Design the disc that carries three swinging blades under a robotic mower; it spins at 3400 rpm. Datum is the hub's lower face.

The hub has a flange 34 mm across, a 14 mm spigot that stands 2 mm down, and three M4 threads at 12 mm radius. Each blade pivots on an M4 screw with 7 mm of thread, at 64 mm radius, 120 degrees apart. These screws seat 8 mm below the datum. The blades swing right round just below their seats and reach in to 36 mm radius; nothing may hang into their path. Each pulls outward with 25 N.

A fixed guard overhead slopes from 13 mm above the datum at 62 mm radius to 3 mm above it at 92 mm.

Stones and wet grass strike the disc. Owners change blades repeatedly. 30,000 a year.

Repeated blade changes rule out screws straight into plastic. Each pivot gets a 10 mm boss with a 5 mm hole for a threaded metal insert, 6 mm long. The disc itself is moulded in PA6 with 30% glass, which is tough against stones and stiff at a 2.5 mm wall.

It is dished: the middle seats on the hub, and the outer ring's underside lies 8 mm below the datum, just above the blades. The heads of the three hub screws therefore stay above the blades. A 14.1 mm bore centres the disc on the spigot.

I end the disc at 74 mm radius, 10 mm outside the pivots, and turn its edge up to a rim 6 mm high for stiffness. The rim stays 2 mm below the datum, well clear of the guard. The underside is smooth from the pivots outward, so grass finds little to hold.

CAD program (build123d, mm):

```python
"""Blade disc. The datum, the hub's lower face, lies at z = HUB_SEAT, 17 mm below the program's origin; z points up."""

import math
from build123d import *

WALL = 2.5
CUP_OVER_CUT = 26
HUB_SEAT, DISC_R, DISC_SCREW_R, BLADE_R = -17, 74, 12, 64


def tan(degrees):
    return math.tan(math.radians(degrees))


def cut(*tools):
    add(list(tools), mode=Mode.SUBTRACT)


def rod(d, z0, z1, at=(0, 0), draft=0):
    """A round of diameter d at z0 that narrows toward z1 by the draft."""
    base, h = Plane((*at, z0), z_dir=(0, 0, z1 - z0)), abs(z1 - z0)
    return Solid.make_cone(d / 2, d / 2 - h * tan(draft), h, base) if draft else Solid.make_cylinder(d / 2, h, base)


def moved_in(points, by):
    """An open line moved to its left by a distance."""
    ways = [(Vector(*b) - Vector(*a)).normalized() for a, b in zip(points, points[1:])]
    lefts = [Vector(-w.Y, w.X) for w in (ways[0], *ways, ways[-1])]
    shifts = [(a + b) * (by / (1 + a.dot(b))) for a, b in zip(lefts, lefts[1:])]
    return [(x + s.X, y + s.Y) for (x, y), s in zip(points, shifts)]


def turned(profile, r=0):
    """A profile of (radius, z) points revolved about z, with a rounding radius as a third item where a corner is round."""
    with BuildPart() as body:
        with BuildSketch(Plane.XZ) as section:
            with BuildLine():
                Polyline([p[:2] for p in profile], close=True)
            make_face()
            for x, z, radius in (p for p in profile if len(p) > 2):
                fillet(section.vertices().sort_by_distance((x, z, 0))[0], radius)
        revolve(axis=Axis.Z)
    return body.part.solid()


low = 1 - CUP_OVER_CUT
underside = [(7.05, HUB_SEAT - WALL), (21, HUB_SEAT - WALL), (30, HUB_SEAT + 1), (36, HUB_SEAT + 1), (54, low), (DISC_R, low)]
with BuildPart() as disc:
    add(turned(underside + [(DISC_R - 0.15, low + 6), (DISC_R - 2, low + 6), (DISC_R - 2.15, low + WALL)] + moved_in(underside, WALL)[-2::-1]))
    with PolarLocations(DISC_SCREW_R, 3):
        Hole(2.25)
    with PolarLocations(BLADE_R, 3):
        add(rod(10, low + 7, low + 1, draft=-1))
        cut(rod(5, low, low + 7))

result = disc.part
```
